With x along a quadcopter's folding arm from its pivot axis and z up from the floor, this cover closes the arm from z 21.4 upward and keeps the motor down against 0.17 N of lift. The 7 mm motor at x 21.3 ends at z 26.6, and a 3.7 mm propeller hub turns above it from z 27.6, with blades from z 30.5; the lower half offers a 4.9 mm sleeve round the pivot up to z 23.3, a gripping hole for a 1.2 mm peg at x 9.15, and an outboard barb, 5.35 mm from the motor's axis, with its underside at z 19.8. The body's face lies at z 23.35, two leads leave behind the pivot while the arm swings 120°, the next motor's axis comes within 12.5 mm of this one when folded, and 400,000 are needed a year.

The cover must go on in one push and stay on in a crash, without a screw. I mould it in ABS, with a loop on the outboard side that snaps over the barb and overlaps it by 0.2 mm. The loop's opening is 58° wide, so its legs and lower bar bend together. It hangs from two ramps, between which the mould reaches in along the motor's axis. The ramps stand at 35° each side, so that they end flush with the opening. At 33° each would cover 2°, or 0.2 mm, of the opening's edge, and as the lower bar shuts the same strip from below, the mould couldn't form it. At 6.15 mm radius the loop leaves room for an equal pod beside it when folded; the ramps reach 6.4 mm, but stand to either side of the place where the pods come closest.

The cap's roof stops 0.25 mm above the motor, and three ribs centre the can. A 5 mm opening clears the hub by at least 0.65 mm all round. Midway along the arm a 1.2 mm peg keeps the halves in line, and a 96° window behind the pivot lets the leads out at every angle of the fold.

CAD program (build123d, mm):

```python
"""Front arm upper."""

import math
from build123d import *

ROTOR_X, ROTOR_Y = 38, 36.5
FRONT_ARM, REAR_ARM = 21.3, 19.5  # pivot to rotor
FRONT_SWEEP, REAR_SWEEP = 34, -24  # the open right arms, from the craft's own x, which points to its right
FRONT_FOLD, REAR_FOLD = -120, 114  # swing of the right arms into the waist
WALL = 1.05
SEAM = 21.4
ARM_W = 6
ARM_TOP = 23.3
ROOT_R, WIRE_ROOM_R, SLEEVE_R = 4.0, 3.1, 2.45  # the sleeve is the whole bearing, and keeps the leads off the post
LEAD_IN, SLIP = 0.3, 0.1  # SLIP: how much wider the bore is than the sleeve in it
WIRE_WINDOW = 48  # half angle of the opening behind the root
SPINE_W, SPINE_BEYOND = 2.4, 2.2  # a rib in each arm half, from the sleeve to beyond the peg
PEG_D = 1.2
PEG_L = 1.8
CAP_D, CAP_TOP, CAP_OPENING_D = 10.2, 27.9, 5
CAP_RIB_W, CAP_RIB_R = 3.6, 5.35
FLANGE_R, FLANGE_TOP = 5.25, 22.2  # a low flange on each side of the seam
GROOVE_W = 1.3
CLIP_R, CLIP_T, CLIP_LOW, CLIP_HALF = 5.15, 0.95, 18.7, 43  # the loop that holds the cap down: inside radius, thickness, lower edge, half angle
CLIP_WINDOW_HALF = 29
RAMP_ANGLE, RAMP_HALF, RAMP_R, RAMP_TOP = 35, 6, 6.4, 24  # the ramps end flush with the loop's opening, so that the mould can form it from above
BARB_Z = 19.8
BARB_PLAY = 0.1
MOTOR_D = 7


def polar(r, angle, about=(0, 0)):
    return about[0] + r * math.cos(math.radians(angle)), about[1] + r * math.sin(math.radians(angle))


def lean(height, angle):
    return abs(height) * math.tan(math.radians(angle))


HINGES = {
    "front": (FRONT_ARM, polar(-FRONT_ARM, FRONT_SWEEP, (ROTOR_X, ROTOR_Y)), FRONT_SWEEP, FRONT_FOLD),
    "rear": (REAR_ARM, polar(-REAR_ARM, REAR_SWEEP, (ROTOR_X, -ROTOR_Y)), REAR_SWEEP, REAR_FOLD),
}


def block(x0, x1, y0, y1, z0, z1, draft=0.0):
    """A box with its sizes at z0; the sides lean in toward z1 by the draft."""
    (x0, x1), (y0, y1), off = sorted((x0, x1)), sorted((y0, y1)), lean(z1 - z0, draft)
    if not draft:
        return Solid.make_box(x1 - x0, y1 - y0, abs(z1 - z0), Plane((x0, y0, min(z0, z1))))
    if z1 < z0:
        x0, x1, y0, y1, z0, z1, off = x0 + off, x1 - off, y0 + off, y1 - off, z1, z0, -off
    return Solid.make_wedge(x1 - x0, z1 - z0, y1 - y0, off, off, x1 - x0 - off, y1 - y0 - off, Plane((x0, y1, z0), (1, 0, 0), (0, -1, 0)))


def pin(x, y, d, z0, z1, draft=0.0):
    """An upright round with diameter d at z0; it narrows toward z1 by the draft."""
    plane = Plane((x, y, z0), (1, 0, 0), (0, 0, math.copysign(1, z1 - z0)))
    return Solid.make_cone(d / 2, d / 2 - lean(z1 - z0, draft), abs(z1 - z0), plane) if draft else Solid.make_cylinder(d / 2, abs(z1 - z0), plane)


def turned(points, x=0.0, y=0.0, half_angle=180, about=0):
    """(radius, height) points revolved about an upright axis, half_angle to each side of a direction."""
    face = Face(Wire.make_polygon([(r, 0, z) for r, z in points]))
    return Solid.revolve(face, 2 * half_angle, Axis.Z).moved(Location((x, y, 0), about - half_angle))


def peg(x, y, d, top, length):
    """A peg that hangs from a shoulder, with a lead-in at its tip."""
    return turned([(0, top - length), (d / 2 - 0.2, top - length), (d / 2, top - length + LEAD_IN), (d / 2, top), (0, top)], x, y)


def peg_x(length):
    return (length - 3) / 2


def channel_plan(length):
    """Adds the plan of the wire channel to the open sketch: round the sleeve, along both sides of the spine, into the pod."""
    half = ARM_W / 2 - WALL
    Circle(WIRE_ROOM_R)
    Polygon((0, -half), (length - 7.5, -half), (length - 5, -GROOVE_W / 2 - 0.25), (length - 3, -GROOVE_W / 2 - 0.25),
            (length - 3, GROOVE_W / 2 + 0.25), (length - 5, GROOVE_W / 2 + 0.25), (length - 7.5, half), (0, half), align=None)
    spine_end = peg_x(length) + SPINE_BEYOND
    with Locations((spine_end / 2, 0)):
        SlotOverall(spine_end, SPINE_W, mode=Mode.SUBTRACT)


def flange(length, z0, z1):
    """It runs round a pod, except above the loop."""
    return turned([(CAP_D / 2 - 0.3, z0), (FLANGE_R, z0), (FLANGE_R, z1), (CAP_D / 2 - 0.3, z1)], length, 0, 178 - CLIP_HALF, 180)


def cap_rooms(length):
    """What is hollow in an upper arm half: the cap between the three ribs that centre the motor, the channel, the root and its wire window."""
    roof, bore = CAP_TOP - WALL, CAP_D / 2 - WALL
    with BuildPart() as room:
        add(turned([(0, SEAM - 1), (bore, SEAM - 1), (bore - 0.1, roof), (CAP_OPENING_D / 2, roof), (CAP_OPENING_D / 2, CAP_TOP), (0, CAP_TOP)], length))
        rib = [(MOTOR_D / 2, roof + 0.1), (MOTOR_D / 2 + 0.05, SEAM + 3), (bore + 0.1, SEAM + 2), (bore + 0.1, roof + 0.1)]
        add([turned(rib, length, 0, 7, angle) for angle in (0, 120, 240)], mode=Mode.SUBTRACT)
        with BuildSketch(Plane.XY.offset(SEAM - 1)):
            channel_plan(length)
            Polygon((0, 0), polar(5, 180 - WIRE_WINDOW), (-6, 0), polar(5, 180 + WIRE_WINDOW), align=None)
        extrude(amount=ARM_TOP - WALL - SEAM + 1)
        add(pin(0, 0, 2 * SLEEVE_R + SLIP, SEAM - 1, ARM_TOP))
    return room.part


def clip_window(length):
    """The opening in the cap's loop, through which the barb stands. It is wide and deep, so that legs and bar bend together."""
    low = BARB_Z - BARB_PLAY
    return turned([(CAP_D / 2 + 0.02, low), (RAMP_R + 1, low), (RAMP_R + 1, SEAM + 0.01), (CAP_D / 2 + 0.02, SEAM + 0.01)], length, 0, CLIP_WINDOW_HALF)


end = "front"

length = HINGES[end][0]
with BuildPart() as arm:
    add(pin(length, 0, CAP_D, SEAM, CAP_TOP, 0.8))
    fillet(arm.edges().sort_by(Axis.Z)[-1], 0.4)
    add(flange(length, SEAM, FLANGE_TOP))
    # Beam and root
    with BuildSketch(Plane.XY.offset(SEAM)):
        Circle(ROOT_R)
        Rectangle(length - 3, ARM_W, align=(Align.MIN, Align.CENTER))
    extrude(amount=ARM_TOP - SEAM)
    # Rib up the cap, and its gusset on the beam
    add(block(length - CAP_RIB_R, length - 3, -CAP_RIB_W / 2, CAP_RIB_W / 2, ARM_TOP - 0.5, CAP_TOP, 0.8))
    with BuildSketch(Plane.XZ):
        Polygon((length - CAP_RIB_R - 2, ARM_TOP - 0.1), (length - CAP_RIB_R + 0.2, ARM_TOP - 0.1), (length - CAP_RIB_R + 0.2, ARM_TOP + 1), align=None)
    extrude(amount=CAP_RIB_W / 2 - 0.1, both=True)
    # The loop hangs from two ramps and snaps over the lower half's barb
    add(turned([(CLIP_R + LEAD_IN, CLIP_LOW), (CLIP_R + CLIP_T, CLIP_LOW), (CLIP_R + CLIP_T + 0.05, SEAM), (CLIP_R, SEAM), (CLIP_R, CLIP_LOW + 0.6)], length, 0, CLIP_HALF))
    add(clip_window(length), mode=Mode.SUBTRACT)
    ramp = [(CAP_D / 2 - 0.3, SEAM), (RAMP_R, SEAM), (RAMP_R, SEAM + 0.2), (CAP_D / 2 - 0.3, RAMP_TOP + 0.5)]
    add([turned(ramp, length, 0, RAMP_HALF, side * RAMP_ANGLE) for side in (1, -1)])
    add(cap_rooms(length), mode=Mode.SUBTRACT)
    add(peg(peg_x(length), 0, PEG_D, SEAM, PEG_L))

result = arm.part
```
